This upright wall closes the front of a control cabinet that rises behind a step on a mobile machine, and keeps metal powder out; 60 are needed a year. Taking the middle of its lower edge as datum, the 1.9 mm side panels end behind it at 375 mm either side, the 1.9 mm roof meets its rear face with its outer surface 343 mm up and rounded at R50 into the sides, and the 3 mm top of the step butts against its front face 35 mm up, except that its outer 33 mm on each side slope down at 45° to the wall's lower corners. Two gas flow meters of 0.15 kg hang on the front, centred 325 mm out and 245 mm up, each with two M4 screws 22 mm above and below its centre and two 10 mm hose stubs 42 mm above and below.

Nothing heavy hangs here, so the wall is a closing sheet, and its neighbours set the outline: 750 wide, 343 high, with R50 upper corners. I make it from DC01 in the 1.9 mm of the roof and sides, so that both edges of those seams take the welding heat alike.

It stays flat. Flanges would give the neighbours something to lap on, but the roof and sides already end square against the rear face, so a plain edge is enough to weld to. A flat blank also needs only the laser.

The lower 35 mm runs down behind the step's top, so that joint is a fillet on a full face and not edge to edge.

Each meter gets two 4.5 mm screw holes and two 13 mm holes for its stubs, which leaves 1.5 mm all round them for the meter's own tolerance.

The part in CadQuery (millimetres):

```python
"""Cabinet wall, drawn where it stands on the machine: z is up, the front looks to -y, and the middle of the front face's lower edge lies at (0, 650, 977)."""

import cadquery as cq

CLEARANCE = {4: 4.5}  # ISO 273, medium
HALF_WIDTH = 375
STEP = 1012
ROOF = 1320
SKIN = 1.9
ROOF_R = 50
STEP_CHAMFER = 35
CABINET = 650
METER_AT = (325, 1222)
METER_SCREWS = [(s * METER_AT[0], METER_AT[1] + v) for s in (-1, 1) for v in (-22, 22)]
METER_PORTS = [(s * METER_AT[0], METER_AT[1] + v) for s in (-1, 1) for v in (-42, 42)]


def make_cabinet_wall():
    front = cq.Workplane("XZ", origin=(0, CABINET, 0))
    bottom = STEP - STEP_CHAMFER
    wall = (
        front.moveTo(0, (bottom + ROOF) / 2)
        .rect(2 * HALF_WIDTH, ROOF - bottom)
        .extrude(-SKIN)
        .edges("|Y")
        .edges(">Z")
        .fillet(ROOF_R)
    )
    screw_holes = front.pushPoints(METER_SCREWS).circle(CLEARANCE[4] / 2).extrude(-SKIN)
    port_holes = front.pushPoints(METER_PORTS).circle(13 / 2).extrude(-SKIN)
    return wall.cut(screw_holes).cut(port_holes)


result = make_cabinet_wall()
```
